A robot's wrist joint has a friction brake on its motor shaft that must slip at 0.25 N m, within 5%. The slipping torque follows the force of a wave spring: 27 N at 3 mm height, 6 mm free. Your part presses on that spring, sets its height against a torque gauge, and must then stay put at up to 3,800 rpm. At the yearly service it is moved again as the linings wear.

The shaft carries a 22 × 0.75 mm thread. The spring bears between 22.8 and 28.4 mm diameter. Beside it a solenoid comes to 17 mm from the axis, and an encoder ring sits 6.4 mm above the spring's upper face. Tools reach in from above, before the encoder ring goes on, and from the side. Ninety a year.

The thread decides how finely the brake can be set. The spring gains 27 / 3 = 9 N per millimetre, so one turn of 0.75 mm changes the force by 6.8 N, a quarter of it. Five per cent is then a fifth of a turn, easy to hit by hand.

A ring nut of 30 mm outside covers the whole spring and passes the solenoid with 2 mm to spare. At 5 mm thick it has more than six turns of thread and stays 1.4 mm below the encoder ring.

A hexagon could not be gripped down there. Two 2 mm holes in the top face, opposite each other on a 26 mm circle, take a pin spanner. At the yearly service the encoder ring has to come off first: the 1.4 mm under it lets no spanner in. A radial M3 thread through the 4 mm wall takes an M3 × 4 locking screw with a brass tip, which spares the shaft's thread, so the setting holds at speed and can be released again.

The load is small, so 6061 serves. It is turned and threaded from bar, and drilled in a jig.

CAD program (CadQuery, mm):

```python
"""Small brake nut, drawn where it sits in the joint: z runs up the motor shaft, and the spring's upper face is at z = 69.1."""

from math import cos, radians, sin, tan
import cadquery as cq


class PACK:
    plate = 1.2
    lining = 1
    ground = 0.1
    nut = 5
    lock = 200


class SMALL:
    ledge = 58
    plate = 2.5
    ratchet = (11, 21, 27)
    lining_r = 15
    spring = (6, 3)
    ratchet_z = ledge + plate + 1
    face_z = (ratchet_z + PACK.ground, ratchet_z + plate - PACK.ground)
    nut_z = face_z[1] + PACK.lining + PACK.plate + spring[1]


def polar(r, angle, z=0):
    return (r * cos(radians(angle)), r * sin(radians(angle)), z)


def brake_nut_holes(j):
    """The locking screw's thread, and two holes for a pin spanner."""
    lock = (
        cq.Workplane(cq.Plane(origin=(0, 0, j.nut_z + PACK.nut / 2), xDir=(0, 0, 1), normal=polar(1, PACK.lock)))
        .circle(3 / 2)
        .extrude(j.lining_r + 1)
    )
    r, depth = 1, 3
    pin = (
        cq.Workplane("XZ")
        .polyline([(0, 0), (r, 0), (r, -depth), (0, -depth - r * tan(radians(31)))])
        .close()
        .revolve(360, (0, 0, 0), (0, 1, 0))
    )
    pin_r = (j.lining_r + j.ratchet[0]) / 2
    return [lock] + [pin.translate(polar(pin_r, PACK.lock + a, j.nut_z + PACK.nut)) for a in (-90, 90)]


def brake_nut(j):
    """Sets the pack's slipping torque, and restores it as the linings wear."""
    piece = (
        cq.Workplane("XY", origin=(0, 0, j.nut_z))
        .circle(j.lining_r)
        .extrude(PACK.nut)
        .faces("|Z")
        .edges()
        .chamfer(0.3)
        .faces(">Z")
        .workplane(origin=(0, 0, 0))
        .hole(2 * j.ratchet[0])
    )
    for hole in brake_nut_holes(j):
        piece = piece.cut(hole)
    return piece


result = brake_nut(SMALL)
```
